On a vernier caliper, a small clamped body behind the moving jaw gives the fine feed something to push against. Take y from the beam's lower guide edge and x from this body's middle.

- It slides on a beam 22 × 4.5 mm with chamfered edges; scales on the front must stay clear and visible.
- A 0.3 × 4 mm spring strip lies on the beam's top edge, with a wave only 0.05 mm high, and must travel with the body. This gib's ends turn up 3 mm as hooks, with 22.5 mm between them.
- An M4 thumb screw presses on the strip at x = 0; its neck sits at y = 29.5.
- A feed nut, 10.5 mm across and 12.97 mm long, turns at y = -7.5, centred on x = 0. A thumb must reach it from below, front and back. End play: 0.05 mm at most.
- An M4 feed screw with a 4.8 mm head passes through lengthwise without touching.
- Feed force: 17 N along the nut's axis.
- Coolant and daily sliding.
- 2,000 a year; hardened steel can be cut only by grinding.

Sliding wear and coolant lead me to stainless 420, milled from flat bar, drilled and tapped, then hardened, tumbled and ground in the channel and on the nut's cheeks.

The body is 24 mm long and 8 mm thick. Its C-shaped channel is 4.53 mm thick, and its front lips reach only 4 mm over each edge, leaving a 14 mm window over the scales. The top wall sits at y = 22.35, just 0.05 mm above the strip's thickness, so a tilted carriage soon bears at its ends. Recesses at both ends of that wall hold the strip.

The nut runs in a 13 mm slot, which gives 0.03 mm of end play. The slot is open below, in front and behind, and the nut stands 1.25 mm proud on all three sides. Each cheek is 5.5 mm thick: 17 N acting 6 mm below its root gives 102 / 40 = 2.5 MPa. A 5.4 mm bore through both clears the screw and its head.

CAD program (OpenSCAD, mm):

```openscad
// Carriage.

$fn = 96;

BEAM_W = 22;
BEAM_T = 4.5;
TOP_Y = 29;
FOOT_Y = -11.5;
LIP = 4;
BODY_T = 8;
PLAY = 0.03;  // the channel is ground to the beam
CHANNEL_T = BEAM_T + PLAY;
HOOK_RECESS = 1;  // takes the gib's hook at each end of the top wall
HOOK_W = 4.25;
CARRIAGE_L = 24;
SLOT_L = 13;
SLOT_Y = -1.5;
FEED_Y = -7.5;
FEED_BORE = 5.4;
GIB_T = 0.3;
HOOK_R = 1;
TIP_Y = BEAM_W + GIB_T;
CARRIAGE_ROOF = TIP_Y + 0.05;  // so close that a cocked carriage bears at its ends, clear of the eased lock screw
LOCK_D = 4;
eps = 0.01;

// The T-slot for beam and gib, with a recess for a hook at each end of the top wall.
module channel(length, roof) {
    wall_x = length / 2 - HOOK_RECESS;

    translate([-length / 2 - eps, 0, -CHANNEL_T / 2])
        cube([length + 2 * eps, roof, CHANNEL_T]);

    // recess
    for (side = [0, 1])
        mirror([side, 0, 0])
            linear_extrude(HOOK_W, center = true)
                polygon([
                    [length / 2 + eps, roof - HOOK_R],
                    [length / 2 + eps, TOP_Y + eps],
                    [wall_x, TOP_Y + eps],
                    for (a = [0 : -360 / $fn : -90])
                        [wall_x - HOOK_R + HOOK_R * cos(a), roof + HOOK_R + HOOK_R * sin(a)],
                    [wall_x - HOOK_R, roof - HOOK_R]
                ]);

    // opening
    translate([-length / 2 - eps, LIP, 0])
        cube([length + 2 * eps, BEAM_W - 2 * LIP, BODY_T / 2 + eps]);
}

difference() {
    translate([-CARRIAGE_L / 2, FOOT_Y, -BODY_T / 2])
        cube([CARRIAGE_L, TOP_Y - FOOT_Y, BODY_T]);

    // slot
    translate([-SLOT_L / 2, FOOT_Y - eps, -BODY_T / 2 - eps])
        cube([SLOT_L, SLOT_Y - FOOT_Y + eps, BODY_T + 2 * eps]);

    channel(CARRIAGE_L, CARRIAGE_ROOF);

    // lock screw
    translate([0, CARRIAGE_ROOF - eps, 0])
        rotate([-90, 0, 0])
            cylinder(d = LOCK_D, h = TOP_Y - CARRIAGE_ROOF + 2 * eps);

    // feed bore
    translate([0, FEED_Y, 0])
        rotate([0, 90, 0])
            cylinder(d = FEED_BORE, h = CARRIAGE_L + 2 * eps, center = true);
}
```
